In a gear shaping machine a long rod runs up through the hollow cutter spindle. It pulls the cutter's taper shank into its socket, and above the spindle it carries the plate of the spring that balances the moving parts.

Heights are from the spindle's lower end, at the top of the stroke.

- Shank: M20 thread, open at the top, from 87.5 to 129.5 mm.
- Spindle bore: 22 mm, up to 894 mm.
- Clamping washer: 21 mm hole, upper face at 905 mm. The pull on the shank is taken here and must be locked.
- Spring plate: 20.5 mm hole, from 1,190 to 1,210 mm, to be held from above and below. The spring pushes it up with 340 N at the top of each stroke and 1,260 N at the bottom.
- Hood over the rod: inside at 1,244 mm.
- Up to 444 strokes a minute for 10,000 hours, in oil.
- 40 a year.

Everything the rod meets suits M20, so it is one straight 20 mm bar with no steps, 1 mm clear all round in the spindle's bore.

It is 1,141 mm long. The lower end screws 34.5 mm into the shank and stops 7.5 mm above the floor of the thread. The upper end stands 8 mm below the hood.

The top 351 mm is threaded without a break. The two nuts that clamp and lock the washer have to run down from the top, past the place of the spring plate, and the plate then sits between two more nuts.

The spring's load changes 10,000 × 60 × 444 = 266 million times. On the thread's 245 mm² that change is (1,260 − 340)/245 = 3.8 N/mm², which is small. I use 42CrMo4 for the steady clamping pull on top of it. Both ends are chamfered 1.5 mm to start the nuts and the shank.

The part in FreeCAD (millimetres):

```python
"""Drawbar, with its lower end on z = 0, 95 mm above the spindle's lower end.

DRAWBAR_Z holds the heights of its two ends in the machine, where the
spindle's lower end is at 1080 at the top of the stroke.
"""

import FreeCAD as App
import Part
from FreeCAD import Vector

DRAWBAR_Z = (1175, 2316)


def turned(corners):
    """A body of revolution about z from corners (radius, z)."""
    points = [Vector(r, 0, z) for r, z in corners]
    face = Part.Face(Part.makePolygon(points + points[:1]))
    return face.revolve(Vector(0, 0, 0), Vector(0, 0, 1), 360)


def make_drawbar():
    radius = 20 / 2
    length = DRAWBAR_Z[1] - DRAWBAR_Z[0]
    lead = 1.5
    return turned([
        (0, 0),
        (radius - lead, 0),
        (radius, lead),
        (radius, length - lead),
        (radius - lead, length),
        (0, length),
    ])


result = make_drawbar()
Part.show(result)
```
